A round 4 mm switch has to be held beside a metal clamp block on a drum of 8.5 mm radius, parallel to the drum's axis, 11.9 mm from it and 56 degrees round from the block's middle. The block is 8 mm wide and ends in a tongue 5 mm long, whose flat top lies 11.3 mm from the axis and has an M1.6 thread 2.6 mm from its end; behind the tongue the block steps up. The drum's flange lies 0.5 mm ahead of the tongue's end, so the switch has to go in from the rear. Switches differ in length and are changed by hand without tools; nothing may reach beyond 17 mm from the axis, and 3,000 are wanted a year.

A clip that opens again and again wants a springy plastic, so I mould it in acetal. The bore is 3.8 mm at its waist, 0.2 mm under the switch, and widens slightly towards both ends for draft and lead-in. It is open at both ends, so any length of switch fits. A 2.6 mm slot on the outer side lets the jaws spring, yet is too narrow for the switch to jump out.

The clip is 11 mm long and 6.2 mm wide, with about 1 mm of plastic beside and under the bore. It starts 8.9 mm from the axis, 0.4 mm clear of the drum.

A tab 1.6 mm thick lies on the tongue under one M1.6 screw. From it a wing runs down the block's side with 0.25 mm of play and on to the clip. Side and step stop the part from turning about its single screw.

CAD program (CadQuery, mm):

```python
"""Switch block.

z runs rearward along the drum's axis, and the tongue ends at z = -11.8; the clamp block's middle is on +x.
"""

from math import cos, radians, sin, tan
import cadquery as cq

LEAD, BREAK = 0.3, 0.2                  # lead-in chamfer, broken edge
DRAFT = 0.6
CLEAR = {1.6: 1.8, 2: 2.2, 2.5: 2.7, 3: 3.2, 4: 4.3}    # ISO 273: medium for M1.6, fine for the rest
FIX_W = 8
FIX_FRONT = -11.8
FIX_STEP = -6.8
TONGUE_X = 11.3
TAB_M = 1.6
TAB_Z = -9.2
TAB_T = 1.6
TAB_PLAY = 0.25
WING_R, CLIP_ANGLE, CLIP_R, CLIP_TOP, CLIP_W, CLIP_L, CLIP_MOUTH = 8.9, -56, 11.9, 13.6, 6.2, 11, 2.6
CLIP_EDGE_R = 0.6
CLIP_BORE = 3.8                                                 # pinches a round 4 mm switch of any length


def polar(r, angle):
    return r * cos(radians(angle)), r * sin(radians(angle))


def half_section(points):
    """The sketch to revolve about z, through (diameter, z) corners."""
    return cq.Workplane("XZ").polyline([(d / 2, z) for d, z in points]).close()


def switch_seat():
    """Open at both ends, and drafted from its waist."""
    end = CLIP_BORE + CLIP_L * tan(radians(DRAFT))
    return half_section(
        [(0, 0), (end, 0), (CLIP_BORE, CLIP_L / 2), (end, CLIP_L - LEAD), (end + 2 * BREAK, CLIP_L), (0, CLIP_L)]
    ).revolve(360, (0, 0), (0, 1))


tab_l, side = FIX_STEP - FIX_FRONT - TAB_PLAY, -FIX_W / 2 - TAB_PLAY
outer = TONGUE_X + TAB_T
clip_plane = cq.Plane(origin=(0, 0, FIX_FRONT), xDir=(*polar(1, CLIP_ANGLE), 0), normal=(0, 0, 1))

# A tab over the fixing block's tongue, and a wing from it to the clip
tab = (
    cq.Workplane("XY", origin=(0, 0, FIX_FRONT))
    .polyline([
        (outer, FIX_W / 2), (TONGUE_X, FIX_W / 2), (TONGUE_X, side), (WING_R, side),
        polar(WING_R + LEAD, CLIP_ANGLE), polar(CLIP_R, CLIP_ANGLE), (outer, side - TAB_T),
    ])
    .close()
    .extrude(tab_l, taper=DRAFT)
)
clip_section = (
    cq.Sketch()
    .push([((WING_R + CLIP_TOP) / 2, 0)])
    .rect(CLIP_TOP - WING_R, CLIP_W)
    .reset()
    .vertices()
    .fillet(CLIP_EDGE_R)
)
clip = cq.Workplane(clip_plane).placeSketch(clip_section).extrude(CLIP_L, taper=DRAFT)

# The switch is pushed in from the rear; the slot lets the jaws spring
seat = switch_seat().translate((*polar(CLIP_R, CLIP_ANGLE), FIX_FRONT))
slot = (
    cq.Workplane(clip_plane)
    .center(CLIP_R + CLIP_W / 2, 0)
    .rect(CLIP_W, CLIP_MOUTH)
    .extrude(CLIP_L, taper=-DRAFT)
)

result = (
    tab.union(clip)
    .cut(seat)
    .cut(slot)
    .copyWorkplane(cq.Workplane("YZ", origin=(outer, 0, TAB_Z)))
    .hole(CLEAR[TAB_M])
)
```
